- Purpose: hangs the steel vapour shield of a vacuum interrupter, a tube of about 0.12 kg, from a ledge inside the ceramic envelope.
- Datum: the ledge's top face, z = 0, ground flat and metallised. The ledge's bore is 64.8 mm with a 0.5 mm chamfer; the ceramic above it is 70 mm, left as fired and so up to 0.7 mm less, with a 0.5 mm root radius.
- The shield's tube is 63 mm outside and runs through the ledge. Once this part is on, beads are rolled in the tube: one with 45° flanks centred 2.2 mm above the ledge, one starting 4.5 mm below it.
- Joints to tube and ledge are brazed. On cooling, metal shrinks more than ceramic, by 0.6 mm on these diameters, and must not crack it.
- High vacuum, no trapped air.
- Quantity: 20,000 a year.

The ceramic can't follow the metal's shrinkage, so this part has to give. I draw it from 0.5 mm oxygen-free copper, which is soft after brazing and yields.

It is a flared collar. The flat brim, 67.7 mm across, lies on the ledge and, even in a bore fired to only 69.3 mm, just stays clear of the root radius when it has gained 0.6 mm on the ceramic at brazing heat. The collar hangs down through the ledge; at 64.2 mm outside it leaves the same 0.6 mm in the 64.8 mm bore.

Inside, 63.2 mm leaves 0.1 mm all round the tube for braze. The mouth has a 1 mm radius on which the upper bead's sloping flank seats, so the tube is carried and centred before the braze melts. The collar is 5 mm high overall, which brings its lower edge to the second bead and traps it between the two.

Brazing heat sets two of these sizes. The collar then fills the ledge's bore, and a 1 mm inside bend would overlap the 0.5 mm chamfer by 0.13 mm, which keeps the brim off the ledge: so the bend is 0.5 mm inside and 1 mm at the mouth. On this mouth the upper bead seats when centred 2.5 mm above the ledge, not 2.2 mm; I ask the shield's designer to move it up by that 0.3 mm and to leave the lower bead where it is. In a bore fired to only 69.3 mm the root radius begins at 68.3 mm, and a 68.4 mm brim, 69 mm across when hot, would run 0.35 mm onto it all round: at 67.7 mm the hot brim is 68.3 mm across and stays on the flat.

CAD program (FreeCAD, mm):

```python
"""Shield flange, drawn upside down: z = 0 is the brim's upper face, 0.5 mm above the ledge, and z runs down the collar."""

import math

import FreeCAD as App
import Part
from FreeCAD import Vector

HOT_PLAY = 0.6  # off each metal diameter that fits in the ceramic; it closes at brazing heat
EDGE = 0.5
TUBE_BORE, BORE_STRAY = 70, 0.7  # left as fired, so up to 0.7 mm less
LEDGE_BORE = 64.8
THIN_T = 0.5  # sheet thickness
FLANGE_H, FLANGE_R = 5, 0.5  # the inside bend clears the ledge's chamfer at brazing heat
FLANGE_D = TUBE_BORE - BORE_STRAY - 2 * EDGE - HOT_PLAY  # stays on the ledge's ground flat in the smallest bore
FLANGE_BORE = LEDGE_BORE - HOT_PLAY - 2 * THIN_T  # leaves a braze gap round the shield

bore, wall = FLANGE_BORE / 2, FLANGE_BORE / 2 + THIN_T

# Both bends share one centre
bend_x, bend_z = wall + FLANGE_R, THIN_T + FLANGE_R
inner = FLANGE_R * math.sqrt(0.5)
outer = (FLANGE_R + THIN_T) * math.sqrt(0.5)

upper = Part.makePolygon([
    Vector(bend_x, 0, 0),
    Vector(FLANGE_D / 2, 0, 0),
    Vector(FLANGE_D / 2, 0, THIN_T),
    Vector(bend_x, 0, THIN_T),
])
inner_bend = Part.Arc(
    Vector(bend_x, 0, THIN_T),
    Vector(bend_x - inner, 0, bend_z - inner),
    Vector(wall, 0, bend_z),
).toShape()
collar = Part.makePolygon([
    Vector(wall, 0, bend_z),
    Vector(wall, 0, FLANGE_H),
    Vector(bore, 0, FLANGE_H),
    Vector(bore, 0, bend_z),
])
outer_bend = Part.Arc(
    Vector(bore, 0, bend_z),
    Vector(bend_x - outer, 0, bend_z - outer),
    Vector(bend_x, 0, 0),
).toShape()

section = Part.Face(Part.Wire(upper.Edges + [inner_bend] + collar.Edges + [outer_bend]))
result = section.revolve(Vector(0, 0, 0), Vector(0, 0, 1), 360)
Part.show(result)
```
